The cells of a school robot sit behind an opening in its 2 mm thick rear cover. Design what closes it. Children mustn't get in without a tool, yet changing cells should mean undoing a single M3 screw.

From the opening's centre: it is 46.6 mm wide and 47.9 mm high. At its foot a finger notch, 20.4 mm wide, goes 11 mm lower. A round-ended slot, 8.4 mm wide, runs down to an M3 thread 42 mm below the centre, whose seat is level with the cover's inner face.

Behind the upper edge, 8 mm of depth is free within 13 mm of the middle. The cells lie 0.5 mm inside the cover's inner face and have to stay in their springs. Two 3 mm rods stand 25 mm either side of the middle, 0.5 mm outside the cover, and stay in place while cells are changed.

Annual need is 5,000.

One screw can hold only one end, so the other end hooks in. Two tabs at the top, 5 mm wide and 9 mm either side of the middle, reach 1.4 mm beyond the door's edge, behind the cover. The door is tilted in under the edge, swung shut and screwed at the bottom.

It's moulded in ABS, 2 mm thick, so it lies flush in the cover. Its outline follows the opening with 0.2 mm of play all round. At 46.2 mm wide it passes between the rods, which are 47 mm apart. It also fills the finger notch, which would otherwise let a child reach the lowest cell.

The screw goes through a 3.2 mm hole in a narrow ear, 8 mm wide, well below the cells. The ear rests on its seat, so the screw doesn't bend the door. The flat inner face stands 0.5 mm off the cells and keeps them in their springs. The tabs lie behind the inner face, and a step in the mould's parting forms them without a slide.

The part in build123d (millimetres):

```python
"""Battery door. Two tabs hook behind the rear cover, and a screw holds its ear.
The opening's centre lies at x = 0, z = 61. z points up, and y outward: the cover's inner face is at y = 33, its outer face at y = 35."""

from build123d import *

M3_CLEAR = 3.2
HEAD_Y = 35
WALL = 2
INNER_Y = HEAD_Y - WALL
COVER_PLAY = 0.15
DOOR_W = 46.2
DOOR_H = 47.5
DOOR_CORNER = 1
NOTCH_W, NOTCH_H, NOTCH_R = 20, 11, 4  # room for a finger under the lowest cell; the door covers it
DOOR_EAR_D, DOOR_EAR_DROP = 8, 42  # the screw lies this far under the door's middle
TAB_X, TAB_W, TAB_T, TAB_ROOT, TAB_REACH = 9, 5, 1.2, 1.4, 1.4
HOLDER_Z = 61
SIDES = (-1, 1)
SIDE_VIEW = Plane.YZ  # sketch x is y, sketch y is z


def front_view(y):
    """A plane whose sketch reads x and z, and which extrudes toward -y, into the robot."""
    return Plane.XZ.offset(-y)


def rear_view(y):
    """A plane whose sketch reads -x and z, and which extrudes toward +y, out of the robot."""
    return Plane(origin=(0, y, 0), x_dir=(-1, 0, 0), z_dir=(0, 1, 0))


DOOR_SCREW_Z = HOLDER_Z - DOOR_EAR_DROP
DOOR_TOP, DOOR_BOTTOM = HOLDER_Z + DOOR_H / 2, HOLDER_Z - DOOR_H / 2


def door_outline(grow=0):
    with BuildSketch() as door:
        with Locations((0, HOLDER_Z)):
            RectangleRounded(DOOR_W + 2 * grow, DOOR_H + 2 * grow, DOOR_CORNER + grow)
        with Locations((0, DOOR_BOTTOM)):
            RectangleRounded(NOTCH_W + 2 * grow, 2 * (NOTCH_H + grow), NOTCH_R + grow)
        SlotCenterPoint((0, HOLDER_Z - DOOR_EAR_DROP / 2), (0, DOOR_SCREW_Z), DOOR_EAR_D + 2 * grow)
    return door.sketch


outline = door_outline()
with BuildPart() as door:
    extrude(front_view(HEAD_Y) * outline, amount=WALL)
    with Locations(rear_view(HEAD_Y) * Pos(0, DOOR_SCREW_Z)):
        Hole(M3_CLEAR / 2)
    face, back = INNER_Y - COVER_PLAY, INNER_Y - COVER_PLAY - TAB_T
    for side in SIDES:
        with BuildSketch(SIDE_VIEW.offset(side * TAB_X)):
            Polygon((INNER_Y, DOOR_TOP - TAB_ROOT), (INNER_Y, DOOR_TOP), (face, DOOR_TOP), (face, DOOR_TOP + TAB_REACH), (back, DOOR_TOP + TAB_REACH),
                    (back, DOOR_TOP - TAB_ROOT), align=None)
        extrude(amount=TAB_W / 2, both=True)

result = door.part
```
